An upright riser board in a server plugs into the main board below and carries one flat expansion card on each side. It needs a stiff carrier, welded under a top plate at 41.3 mm height, by which the unit is pushed in and pulled out with up to 100 N.

Datum: rear plane, chassis underside, and the riser board's left face.

- Board: 1.6 mm thick, from 32 to 222 mm forward, top edge at 40.2 mm, with M3 clearance holes 38 and 205 mm forward, 33 mm up.
- Left card connector: 89 mm long, 7.5 mm high, centred 89.9 mm forward and 24 mm up, standing 11 mm out from the board.
- Left card's bracket: 0.8 mm sheet across the path, 0.8 to 1.6 mm forward.
- Right card's bracket: its tip, 10.2 mm high and 0.8 mm thick, comes through 6.8 to 7.6 mm forward, 29.5 mm up, ending 5.4 mm left of the board.

One per server, 200,000 a year.

One long bend in 1.0 mm galvanised steel makes an angle: an upright web 5 mm from the board and a 10 mm flange across its top.

The flange passes 0.1 mm above the board's edge. A push on the unit first goes through the two clamped screws. Once slip or bending has closed that gap, the flange bears on the edge and pushes straight down into the board, before the 0.2 mm of play round the M3 screws is used up. Two standoffs clinched in the web hold the board at its two holes.

The left connector stands out further than the web, so the web is notched from below, 93 mm long and up to 28.5 mm height. That leaves 12.8 mm of depth there. When the unit is pulled out by its middle, bending is 100 x 167 / 4 = 4,175 N·mm, and the remaining angle (Z about 41 mm³) sees about 100 MPa.

At the rear a 16 mm high arm ends 0.1 mm from the left card's bracket. A slot of 1.2 x 11 mm in it takes the right bracket's tip. Two 7 mm wide tongues extend the flange.

CAD program (CadQuery, mm):

```python
"""Riser spine. x = 0 lies 97 mm to the right of the riser board's left face, y = 0 is the rear plane, z = 0 the chassis underside."""

import cadquery as cq

HEIGHT = 42.9
T, S = 1.0, 0.8  # heavy and light sheet
DECK = HEIGHT - S  # level on which the cover lies
CLINCH_HOLE = 4.2
SLOT1, SLOT2 = (-203, 0, 31), (-24, 6, 29.5)  # left and right card's bracket: x at its screwed end, y 0.8 behind its sheet, height of its middle
SPINE_X = -103
RISER_SCREWS, CARD_KEY, SLOT_KEY = [(38, 33), (205, 33)], 59.05, 14.5  # PCIe: the key from the bracket's face, and from the slot's end
RISER_SLOTS = [(slot[1] + S + CARD_KEY - SLOT_KEY + length / 2, z, length) for slot, z, length in ((SLOT1, 24, 89), (SLOT2, 36.4, 56))]


def about(middle, size):
    return middle - size / 2, middle + size / 2


def block(xs, ys, zs):
    size = [b - a for a, b in (xs, ys, zs)]
    return cq.Workplane("XY", origin=(xs[0], ys[0], zs[0])).box(*size, centered=False)


def bent(corners, span, t=S):
    """Angle of sheet along Y from its outer (z, x) corners, bent to an inside radius of one thickness."""
    (z0, x0), (z1, _), (_, x1) = corners
    middle = sum(span) / 2
    return (
        cq.Workplane("ZX", origin=(0, span[0], 0))
        .polyline([(z0, x0), (z1, x0), (z1, x1), (z1 - t, x1), (z1 - t, x0 + t), (z0, x0 + t)])
        .close()
        .extrude(span[1] - span[0])
        .edges(cq.selectors.NearestToPointSelector((x0, middle, z1)))
        .fillet(2 * t)
        .edges(cq.selectors.NearestToPointSelector((x0 + t, middle, z1 - t)))
        .fillet(t)
    )


level = DECK - S - T / 2
top = level + T / 2
spine = bent([(19, SPINE_X), (top, SPINE_X), (top, -93)], (30, 228), T)
spine = spine.union(block((SPINE_X, SPINE_X + T), (2 * S + 0.1, 31), (22, 38)))
for y in (123.5, 142.5):
    spine = spine.union(block((-94, -84), about(y, 7), about(level, T)))

web = cq.Workplane("YZ", origin=(SPINE_X, 0, 0))
riser_slot = (
    web.center(RISER_SLOTS[0][0], (15 + 28.5) / 2)
    .rect(RISER_SLOTS[0][2] + 4, 28.5 - 15)
    .extrude(T)
    .edges("|X")
    .fillet(1)
)
flange_slot = web.center(SLOT2[1] + 1.5 * S, SLOT2[2]).rect(1.2, 11).extrude(T)
screw_holes = web.pushPoints(RISER_SCREWS).circle(CLINCH_HOLE / 2).extrude(T)

result = spine.cut(riser_slot).cut(flange_slot).cut(screw_holes)
```
